Please design the stop that ends the downward fold of a drone's arm. It sits between two cheeks 21.1 mm apart. Use the hinge pin's axis as datum, x inboard and z up. A flat sleeve lies above the stop at z = 10. A 5 mm cross pin through both cheeks, at x = 20, z = 3, is there to hold it. The cheeks' slot ends at x = 36. The moving half has a knuckle of 9 mm radius round the hinge pin, and a heel with a flat, 19 mm wide. At the end of the fold this flat lies on a line through the hinge axis, 35° below level on the inboard side, and reaches from 14 to 24 mm out. Someone may push the folded arm with 100 N, 525 mm from the pin. It gets wet. 750 a year.

A push of 100 N at 525 mm is 52.5 N m. The heel meets the stop about 19 mm from the hinge, so the force is 2.8 kN. Over a face of about 9 by 19 mm that is 16 MPa, which acetal bears without marking the aluminium heel, and water does not harm it.

The block is 19 mm wide, as wide as the heel, and stands clear of both cheeks. Its face lies exactly where the heel's flat ends its travel, so they meet over the whole flat and not on an edge. The heel pushes up and inboard. The flat top therefore bears on the sleeve, and the cross pin takes the inboard share, about 1.6 kN.

The pin's hole is 4.9 mm, tight on the pin, so the pin cannot work its way out of the cheeks. The profile is milled from plate; 750 a year would not repay a mould.

CAD program (CadQuery, mm):

```python
"""Fold buffer. The origin lies 15 mm outboard of the hinge pin's axis and 36 mm above it; x runs outboard and z up."""

import math

import cadquery as cq

SLEEVE_FLAT = 26
FOLD_PIN = (-15, -36)
FOLD_END = 110
HEEL_FLAT = (14, 24)
HEEL_WAY = -35
BUFFER_X = (-46, -29)
BUFFER_PIN = (-35, -33)
BUFFER_PIN_D = 5
TONGUE_W = 19


def buffer_side(end):
    """It lies between the cheeks with its back on the sleeve; its face is where the heel's flat stands at the end of the fold."""
    back, front = BUFFER_X
    way = math.radians(HEEL_WAY - end)
    face = [(FOLD_PIN[0] + reach * math.cos(way), FOLD_PIN[1] + reach * math.sin(way)) for reach in HEEL_FLAT]
    return [(front, -SLEEVE_FLAT), (back, -SLEEVE_FLAT), (back, BUFFER_PIN[1]), face[1], face[0]]


end = FOLD_END

side = buffer_side(end)
heel, toe = side[2], side[3]
buffer = (
    cq.Workplane("XZ")
    .polyline(side)
    .close()
    .moveTo(*BUFFER_PIN)
    .circle(BUFFER_PIN_D / 2 - 0.05)
    .extrude(TONGUE_W / 2, both=True)
    .edges(cq.selectors.NearestToPointSelector((heel[0], 0, heel[1])))
    .fillet(5)
    .edges(cq.selectors.NearestToPointSelector((toe[0], 0, toe[1])))
    .fillet(1)
)

result = buffer
```
